A child lifts a 150 g walking toy by this piece with one finger, and may pinch or spread it while doing so. It stands on a flat deck and is fitted once, by hand and without tools, into two 3.4 mm square through-sockets, 5.5 mm deep, whose centres lie 23.6 mm apart. Between them, in a trough 17.2 mm wide with sides 9.75 mm high, lies an AA cell, 14.5 mm across, with its axis 8.25 mm above the deck; to be changed it is lifted 13 mm and slid out lengthwise underneath, and nothing may stand more than 48 mm above the deck. The yearly need is 100,000.

The cell's way out and a finger set the opening. A round 3.2 mm hoop leaves 20.4 mm between its legs beside the seated cell and 16.4 mm higher up. Its underside is 31 mm above the deck, while the lifted cell reaches 28.5 mm.

It is injection moulded in ABS, parted on the hoop's middle plane, which also forms the barbs without undercuts. Round 5 mm feet stand on the deck.

Under each foot a split peg, 3.3 mm square, fills its socket, so that spreading or pinching the hoop doesn't free the barbs. The two prongs are 1.15 mm thick with 1 mm between them, and each bends 0.35 mm on the way in. The strain is 1.5 × 1.15 × 0.35/5.65² = 1.9 %, which ABS stands for a single fitting. The toy's 1.5 N hangs on four barbs.

CAD program (CadQuery, mm):

```python
"""Handle. x across the deck, y up; the deck's top is at y = 14.25."""

import cadquery as cq

WALL = 1.5
HOOK_ROOM = 0.15  # between a hook and what it catches
DECK_Z = 13.5
DECK_TOP = DECK_Z + WALL / 2
HANDLE_D = 3.2
HANDLE_X = 11.8
HANDLE_PATH = ((HANDLE_X, 16.5), (HANDLE_X, 29.5), (9.8, 35.5), (9.8, 46.8))
HANDLE_BEND_R = 4.4
HANDLE_FOOT = (5, 2.8)  # diameter, height
PRONG_SPAN = 3.3  # square
PRONG_T = 1.15
PRONG_BARB = (0.4, 1.3)  # catch, length
HANDLE_SOCKET = (5.4, 5.6, 5.5)  # outside of the deck's lug round each square hole: across, along, deep

hook = DECK_TOP - HANDLE_SOCKET[2] - HOOK_ROOM
outside, (barb, barb_l) = PRONG_SPAN / 2, PRONG_BARB

points = [*HANDLE_PATH, *[(-x, y) for x, y in HANDLE_PATH[::-1]]]
path = cq.Wire.makePolygon([cq.Vector(x, y, 0) for x, y in points]).fillet(HANDLE_BEND_R)
handle = (
    cq.Workplane("XZ", origin=(*HANDLE_PATH[0], 0))
    .circle(HANDLE_D / 2)
    .sweep(path)
)

feet = (  # they stand on the deck
    cq.Workplane("XZ", origin=(0, DECK_TOP, 0))
    .pushPoints([(HANDLE_X, 0), (-HANDLE_X, 0)])
    .circle(HANDLE_FOOT[0] / 2)
    .extrude(-HANDLE_FOOT[1])
    .faces(">Y")
    .edges()
    .fillet(0.7)
)
handle = handle.union(feet)

prong = (
    cq.Workplane("XY")
    .polyline([
        (outside - PRONG_T, DECK_TOP),
        (outside - PRONG_T, hook - barb_l),
        (outside - 0.2, hook - barb_l),
        (outside + barb, hook - 0.3),
        (outside + barb, hook),
        (outside, hook),
        (outside, DECK_TOP),
    ])
    .close()
    .extrude(outside, both=True)
)
prongs = prong.union(prong.mirror("YZ"))
for x in (HANDLE_X, -HANDLE_X):
    handle = handle.union(prongs.translate((x, 0, 0)))

result = handle
```
